- Carries a small laser scanner at the front of a personal vehicle, and ties together the two chassis side plates that reach forward round it.
- The side plates' inner faces are 136 mm apart. Datum: their front ends and lower edges.
- Each side plate has 5.5 mm screw holes 14 and 61 mm behind the datum, and 5 mm dowel holes 26 and 49 mm behind it, all 35 mm up. The plates are 12 mm thick.
- Scanner: 50 × 50 mm, 70 high, 160 g. It hangs with its top 30 mm above the lower edges and its centre 29 mm behind the front ends, on two M3 threads 40 mm apart across the vehicle.
- The scan must stay level, so the seat has to repeat after removal.
- Outdoors in dry weather, behind a cover. Three a year.

A flat plate between the side plates does both jobs. I cut it by laser from 10 mm 6061, then mill its edges, because its 136 mm width sets the distance between the side plates.

The thickness comes from the end screws. An M5 thread in the edge of a 10 mm plate keeps 2.5 mm of metal on each side. The threads are 11 mm deep; a 20 mm screw through the side plate uses 8 of them.

Two reamed holes in each end take 5 mm dowels, so the plate returns to the same level whatever play the screws have. From front to back it measures 75 mm, flush with the side plates' ends, and covers the scanner's whole top. The scanner hangs from two 3.4 mm holes, with its screws reached from above. Its 160 g hardly load the plate.

The model, in CadQuery:

```python
"""Scanner plate.

x is across the vehicle, from its middle; y is forward, with the side plates' front ends at y = 325; z is up from the plate's underside, which lies 30 above their lower edges.
"""

import math
import cadquery as cq

CLEAR = {3: 3.4, 4: 4.5, 5: 5.5, 6: 6.6, 8: 9, 10: 11, 12: 13.5}  # clearance holes, ISO 273
PITCH = {3: 0.5, 4: 0.7, 5: 0.8, 6: 1, 8: 1.25, 10: 1.5, 12: 1.75}  # coarse threads, ISO 261
DOWEL_D = 5
DOWEL_DEPTH = 12
DOWEL_TIGHT = DOWEL_D - 0.02
SPINE_X = 68
PLATE_T = 10
NOSE_PLATE_Y = (250, 325)
NOSE_SCREWS_Y = (264, 311)
NOSE_DOWELS_Y = (276, 299)
SCANNER_Y = 296
SCANNER_PITCH = 40
SCANNER_SCREWS = [(side * SCANNER_PITCH / 2, SCANNER_Y) for side in (1, -1)]


def turned(profile):
    return cq.Workplane("XZ").polyline(profile).close().revolve(360, (0, 0, 0), (0, 1, 0))


def tap(size, depth):
    """A blind tapped hole down from the origin: the thread, and three pitches more of core hole."""
    core, floor = (size - PITCH[size]) / 2, depth + 3 * PITCH[size]
    return turned([(0, 0), (size / 2, 0), (size / 2, -depth), (core, -depth), (core, -floor), (0, -floor - core * math.tan(math.radians(20)))])


def dowel_hole(diameter):
    """A blind reamed hole down from the origin."""
    return turned([(0, 0), (diameter / 2, 0), (diameter / 2, -DOWEL_DEPTH), (0, -DOWEL_DEPTH - diameter / 2 * math.tan(math.radians(20)))])


def facing(at, way):
    """A place whose z axis points the given way, across the y axis."""
    return cq.Location(cq.Plane(origin=at, xDir=(0, 1, 0), normal=way))


def edge_taps(half_width, places):
    """Where screws or dowels enter both edges of a plate that lies between two others."""
    return [facing((side * half_width, y, PLATE_T / 2), (side, 0, 0)) for side in (1, -1) for y in places]


def make_scanner_plate():
    plate = (
        cq.Workplane("XY", origin=(0, sum(NOSE_PLATE_Y) / 2, 0))
        .box(2 * SPINE_X, NOSE_PLATE_Y[1] - NOSE_PLATE_Y[0], PLATE_T, centered=(True, True, False))
        .faces(">Z")
        .workplane(origin=(0, 0, 0))
        .pushPoints(SCANNER_SCREWS)
        .hole(CLEAR[3])
    )
    for tool, places in (
        (tap(5, 11), NOSE_SCREWS_Y),
        (dowel_hole(DOWEL_TIGHT), NOSE_DOWELS_Y),
    ):
        for place in edge_taps(SPINE_X, places):
            plate = plate.cut(cq.Workplane(obj=tool.val().moved(place)))
    return plate


result = make_scanner_plate()
```
